Needed: 2,000 a year of a part that sits under the nose of a small quadcopter, carries the receiver's antenna tubes and takes the front landing knocks. Datum: midway between two frame screws, on the underside of the frame plate, in mm.

- The M3 frame screws are 14.5 to each side. Each passes through a metal bush, 4 outside and 2.4 long, which bears on the plate and takes the clamping.
- The screw heads reach 4.05 below the plate.
- Two plastic tubes, 3.17 outside with 0.6 walls, point left and right on one line 16.7 ahead and 3.8 below. Their inner ends are 5 from the centreline.
- Soft caps of 5 diameter on the tubes' far ends must stay off flat ground.
- Antenna wires, 0.8 thick, enter between the tubes and turn into them.
- Tubes must pull out for replacement, without glue.

A part that lands first and holds tubes without glue should be soft, so it is moulded TPU. The block in front reaches 8 mm below the plate. The caps reach 6.3 mm and the screw heads 4.05 mm, so on flat ground the block touches before either.

Each tube enters 8.8 mm. Only the innermost 4 mm grips, with a 2.97 mm bore. The rest is a 3.25 mm guide that keeps the tube straight yet lets it slide in by hand. A narrower channel joins the seats, and a 6 mm notch from below opens the middle so the wires can be led in.

Two arms, 6 mm wide, run back to ears round the bushes. The ears are 2.6 mm thick on 2.4 mm bushes, so tightening squeezes them by 0.2 mm and then stops on metal. Without the bushes the soft ears would creep and the screws loosen. The ear holes are 3.9 mm and hold the bushes during assembly.

CAD program (CadQuery, mm):

```python
"""Antenna bracket. The origin lies midway between the two frame screws, on the face that meets the frame plate."""

import math
import cadquery as cq

DECK = 11
BOTTOM_T = 3
BELLY = DECK - BOTTOM_T
FRONT_POST = (14.5, -38)
SOFT_DRAFT, SOFT_LEAD, SOFT_EDGE = 1, 0.4, 0.6
MOUNT_BLEND = 1.5
COLLAR_GRIP = 0.1
BRACKET_T, BRACKET_EAR, BRACKET_ARM_W, BRACKET_ARM_END = 2.6, 8.4, 6, (9.8, -15)
BRACKET_BLOCK, BRACKET_NOTCH, BRACKET_R = (27.6, 6.4, BELLY), (6, 5.5), 2.5
BUSH_D = 4
TUBE_Y = -54.7
TUBE_Z = 4.2
TUBE_START = 5
TUBE_OD = 3.17
TUBE_WALL = 0.6
TUBE_GUIDE, TUBE_GRIP, TUBE_GRIP_L = 3.25, 0.2, 4  # bracket and cap guide the tube, and grip only its end


def rounding(before, corner, after, radius):
    """Start, middle and end of the arc that rounds a corner."""
    back, on = (before - corner).normalized(), (after - corner).normalized()
    half = back.getAngle(on) / 2
    return corner + back * (radius / math.tan(half)), corner + (back + on).normalized() * (radius / math.sin(half) - radius), corner + on * (radius / math.tan(half))


def outline(plane, corners):
    """A closed outline on a workplane, from corners (x, y, radius)."""
    points = [cq.Vector(x, y) for x, y, _ in corners]
    arcs = [rounding(points[k - 1], points[k], points[(k + 1) % len(points)], corner[2]) for k, corner in enumerate(corners)]
    path = plane.moveTo(arcs[-1][2].x, arcs[-1][2].y)
    for (start, middle, end), (_, _, radius) in zip(arcs, corners):
        path = path.lineTo(start.x, start.y)
        if radius:
            path = path.threePointArc((middle.x, middle.y), (end.x, end.y))
    return path.close()


def both_sides(half):
    return half + [(-x, y, r) for x, y, r in reversed(half)]


def draft(height, angle=SOFT_DRAFT):
    return height * math.tan(math.radians(angle))


def tube_seat(depth):
    """The half section of a seat for an antenna tube, from its floor at z = 0 up to its mouth."""
    tight, guide = (TUBE_OD - TUBE_GRIP) / 2, TUBE_GUIDE / 2
    return [(0, 0), (tight, 0), (tight, TUBE_GRIP_L), (guide, TUBE_GRIP_L + SOFT_EDGE), (guide, depth - SOFT_LEAD), (guide + SOFT_LEAD, depth), (0, depth)]


y, z, parting = TUBE_Y - FRONT_POST[1], TUBE_Z - BELLY, -BRACKET_T / 2
half, deep, notch, lean = BRACKET_BLOCK[0] / 2, BRACKET_BLOCK[1] / 2, BRACKET_NOTCH[0] / 2, draft(BELLY + parting)
side = outline(
    cq.Workplane("YZ"),
    [(y + deep, 0, 0), (y - deep - parting, 0, 0), (y - deep, parting, 0), (y - deep + lean, -BELLY, BRACKET_R), (y + deep - lean, -BELLY, BRACKET_R), (y + deep, parting, 0)],
)
front = outline(
    cq.Workplane("XZ", origin=(0, y, 0)),
    both_sides([(notch, BRACKET_NOTCH[1] - BELLY, BRACKET_R), (notch + lean, -BELLY, BRACKET_R - SOFT_EDGE), (half - lean, -BELLY, SOFT_EDGE), (half, parting, 0), (half, 0, SOFT_EDGE)]),
)
block = side.extrude(BRACKET_BLOCK[0], both=True).intersect(front.extrude(BRACKET_BLOCK[1], both=True))

# an ear and its arm, drawn with x along the arm
reach = (BRACKET_ARM_END[0] - FRONT_POST[0], BRACKET_ARM_END[1])
length = math.hypot(*reach)
arm = (
    cq.Workplane(cq.Plane(origin=(FRONT_POST[0], 0, 0), xDir=(*reach, 0), normal=(0, 0, 1)))
    .circle(BRACKET_EAR / 2)
    .extrude(-BRACKET_T)
    .moveTo(length / 2, 0)
    .slot2D(length + BRACKET_ARM_W, BRACKET_ARM_W)
    .extrude(-BRACKET_T)
    # the two inner corners where the arm leaves the ear
    .edges("|Z")
    .filter(lambda e: -BRACKET_EAR / 2 < e.Center().y < 0)
    .fillet(2 * MOUNT_BLEND)
    .moveTo(0, 0)
    .circle((BUSH_D - COLLAR_GRIP) / 2)
    .cutBlind(-BRACKET_T)
)

seat = (
    cq.Workplane("YX", origin=(TUBE_START, y, z))
    .polyline(tube_seat(half - TUBE_START))
    .close()
    .revolve(360, (0, 0, 0), (0, 1, 0))
)
bore = cq.Workplane("YZ", origin=(0, y, z)).circle(TUBE_OD / 2 - TUBE_WALL).extrude(TUBE_START, both=True)

bracket = (
    block.union(arm)
    .union(arm.mirror("YZ"))
    .cut(seat)
    .cut(seat.mirror("YZ"))
    .cut(bore)
)

result = bracket
```
